- Holds the motor of a gait trainer's joint drive on the axis of its gear, and closes the gear's grease space.
- All heights run from the gear ring's end face, away from the gear.
- Gear housing: bore 70 H7, from 0 to 5. Twelve M3 screws on a 62 circle, first at 15°, clamp the gear ring; they are driven from the motor's side.
- Shaft seal 15 × 24 × 4 at 0 to 4; bearing 6802 (24 outside, 5 wide) at 5 to 10.
- Stator 49.95 across at 12 to 23; its coils begin at 11, within 46 across. Its leads leave sideways at 180°, above 23.
- End shield seats at 27, with a spigot of 49.97, 1 long with a 0.3 chamfer, and three M3 screws on a 56 circle, first at 0°.
- A cover of 85 bore surrounds it up to 15, and an end cap of 72 bore above that.
- Loads: joint peak 40 N m through the clamped ring; motor heat.
- 400 a year.

Gear, bearing and stator must share one axis, so this is a turned part, with those seats cut true to each other. 6061-T6 carries the stator's heat to the air around it.

A flange 69.96 mm across and 5 mm thick centres it in the gear housing. Its O-ring groove is 67.6 mm across, which leaves 1.2 mm for a 1.5 mm cord, a squeeze of 20%. The shaft seal below the bearing keeps the grease off the motor. The twelve screw holes lie inside the O-ring, which therefore doesn't seal them: the screws need sealing compound under their heads.

The twelve screws pass through the flange. 40 N m on their 31 mm radius is 1,290 N, about 108 N a screw, held by friction.

Above the flange the body is 62 mm across, so the screws lie right on its edge. Twelve 7 mm flutes down its side make room for heads and key, and still leave 2.5 mm of wall around the stator.

The end shield's screws go into the full 6 mm wall between flutes. The chamfer at the bore's mouth is only 0.2 mm, which gives the shield's spigot 0.5 mm of straight seat; a chamfer of 0.5 mm, like that at the bearing's seat, would leave it just 0.2 mm. A notch 16 mm wide and 4 deep in the rim lets the motor's leads out.

The model, in CadQuery:

```python
"""Motor housing. z runs away from the gear; the gear ring's end face, from which the brief counts, lies at z = 36."""

import cadquery as cq

GEAR_D = 70
MOTOR_Z = 36
STATOR_D = 50
STATOR_Z = 48
MOTOR_D = 62
SHIELD_Z = 63
FRONT_BEARING_Z = 41
GEAR_BOLTS = (62, 12, 15)
SHIELD_BOLTS = (56, 3, 0)
PITCH = {3: 0.5, 4: 0.7, 5: 0.8, 6: 1, 8: 1.25, 10: 1.5, 12: 1.75}
CLEAR = {3: 3.4, 4: 4.5, 5: 5.5, 6: 6.6, 8: 9, 10: 11}
C = 0.5


def drill(body, d, depth, pattern, z):
    """Holes on a bolt circle, down from height z."""
    circle_d, count, first = pattern
    return (
        body.copyWorkplane(cq.Workplane("XY", origin=(0, 0, z)))
        .polarArray(circle_d / 2, first, 360, count)
        .hole(d, depth)
    )


def tap(body, d, depth, pattern, z):
    """Blind tapped holes, drilled two pitches deeper than their thread."""
    body = drill(body, d, depth, pattern, z)
    return drill(body, d - PITCH[d], depth + 2 * PITCH[d], pattern, z)


SEAT_END = MOTOR_Z + 5
O_RING_Z = MOTOR_Z + 2.5
GEAR_SEAT_R = (GEAR_D - 0.04) / 2
BEARING_R = 24.03 / 2
MOTOR_HOUSING = [
    (12, MOTOR_Z + C), (12 + C, MOTOR_Z),
    (GEAR_SEAT_R - C, MOTOR_Z), (GEAR_SEAT_R, MOTOR_Z + C),
    (GEAR_SEAT_R, O_RING_Z - 1), (33.8, O_RING_Z - 1), (33.8, O_RING_Z + 1), (GEAR_SEAT_R, O_RING_Z + 1),
    (GEAR_SEAT_R, SEAT_END), (MOTOR_D / 2, SEAT_END), (MOTOR_D / 2, SHIELD_Z),
    (STATOR_D / 2 + 0.2, SHIELD_Z), (STATOR_D / 2, SHIELD_Z - 0.2),  # the mouth's small chamfer spares the end shield's short seat
    (STATOR_D / 2, STATOR_Z), (STATOR_D / 2 - 1.5, STATOR_Z), (STATOR_D / 2 - 1.5, FRONT_BEARING_Z + 5),
    (BEARING_R + C, FRONT_BEARING_Z + 5), (BEARING_R, FRONT_BEARING_Z + 5 - C),
    (BEARING_R, FRONT_BEARING_Z), (10.5, FRONT_BEARING_Z), (10.5, MOTOR_Z + 4), (12, MOTOR_Z + 4),
]
STACK_END = STATOR_Z + 11
RELIEF_D = 7


def make_motor_housing():
    body = cq.Workplane("XZ").polyline(MOTOR_HOUSING).close().revolve(360, (0, 0), (0, 1))
    body = drill(body, RELIEF_D, SHIELD_Z - SEAT_END, GEAR_BOLTS, SHIELD_Z)  # room for the gear's screws and their driver
    notch = cq.Workplane("XY", origin=(-MOTOR_D / 2, -8, STACK_END)).box(
        MOTOR_D / 2 - 20, 16, SHIELD_Z - STACK_END, centered=False
    )
    body = body.cut(notch)  # the motor's leads are laid in this notch
    body = drill(body, CLEAR[3], 5, GEAR_BOLTS, SEAT_END)
    return tap(body, 3, 7.5, SHIELD_BOLTS, SHIELD_Z)


result = make_motor_housing()
```
